The first gear of a servo's reduction sits on the motor shaft and turns a brass wheel of 50 teeth, module 0.3, 20 degrees, profile shift -0.4, at 9 mm centres and a ratio of 5 to 1. Measured from the motor's face, the wheel lies at 2.4 to 3.4 mm, the 1.5 mm shaft ends at 3.7 mm with a straight knurl of 1.59 mm over its top 1.9 mm, a collar below reaches 1 mm, and a fixed ceiling stands at 4 mm. It runs at up to 19,000 rpm in grease and passes 8 mN m at stall, in 20,000 servos a year.

Ratio and centres leave 10 teeth of module 0.3. Unshifted, so few teeth would be undercut at the root, so the profile is shifted out by 0.4 module, which matches the wheel's shift and keeps the centres at 9 mm. The tips are topped to 3.78 mm, which leaves a land of nearly half a module.

The tooth force is only 8 / 1.5 = 5.3 N, so free-cutting brass is strong enough, and it turns and hobs cleanly from bar. The root circle is 2.49 mm and the bore 1.5 mm, so 0.49 mm of wall remains under the teeth.

The knurl bites 0.045 mm a side into the bore and carries the torque without glue or a key. A length of 1.9 mm uses the whole knurl. It also overlaps the wheel by 0.6 mm below and 0.3 mm above, so small errors in height don't cost any face width.

CAD program (build123d, mm):

```python
"""Motor pinion; its origin lies in its lower face, 1.8 mm above the motor's face."""

import math
from build123d import *

MOTOR_MESH = (0.3, 10, 50, 0.08)
SHIFT, TOPPING, PRESSURE_ANGLE = 0.4, 0.1, 20  # pinions are shifted out and topped to a land of nearly 0.5 module, wheels are shifted in
MOTOR_PINION_L, MOTOR_PINION_BORE = 1.9, 1.5


def polar(radius, angle):
    return radius * math.cos(angle), radius * math.sin(angle)


def tip_diameter(module, teeth, shift):
    return module * (teeth + 2 + 2 * shift)


def root_diameter(module, teeth, shift):
    return module * (teeth - 2.5 + 2 * shift)


def pinion_tip(mesh):
    return tip_diameter(*mesh[:2], SHIFT - TOPPING)


def toothed(module, teeth, shift, tip_d=None, root_d=None, backlash=0, pressure_angle=PRESSURE_ANGLE):
    """The section of an involute gear, with a tooth on +X."""
    alpha = math.radians(pressure_angle)
    base = module * teeth / 2 * math.cos(alpha)
    tip, root = (tip_d or tip_diameter(module, teeth, shift)) / 2, (root_d or root_diameter(module, teeth, shift)) / 2
    thickness = module * (math.pi / 2 + 2 * shift * math.tan(alpha)) - backlash

    def half_tooth(radius):
        roll = math.acos(min(base / radius, 1))
        return thickness / (module * teeth) + math.tan(alpha) - alpha - math.tan(roll) + roll

    foot = root if root_d else root + 0.25 * module  # a hobbed root is rounded
    radii, pitch = (foot, (max(foot, base) + tip) / 2, tip), 2 * math.pi / teeth
    with BuildSketch() as section:
        with BuildLine():
            for k in range(teeth):
                rising = [polar(r, k * pitch - half_tooth(r)) for r in radii]
                falling = [polar(r, k * pitch + half_tooth(r)) for r in reversed(radii)]
                ThreePointArc(*rising)
                ThreePointArc(rising[-1], polar(tip, k * pitch), falling[0])
                ThreePointArc(*falling)
                ThreePointArc(falling[-1], polar(root, (k + 0.5) * pitch), polar(foot, (k + 1) * pitch - half_tooth(foot)))
        make_face()
    return section.sketch


def pinion_section(mesh):
    return toothed(*mesh[:2], SHIFT, tip_d=pinion_tip(mesh))


with BuildPart() as pinion:
    extrude(pinion_section(MOTOR_MESH), amount=MOTOR_PINION_L)
    Hole(MOTOR_PINION_BORE / 2)

result = pinion.part
```
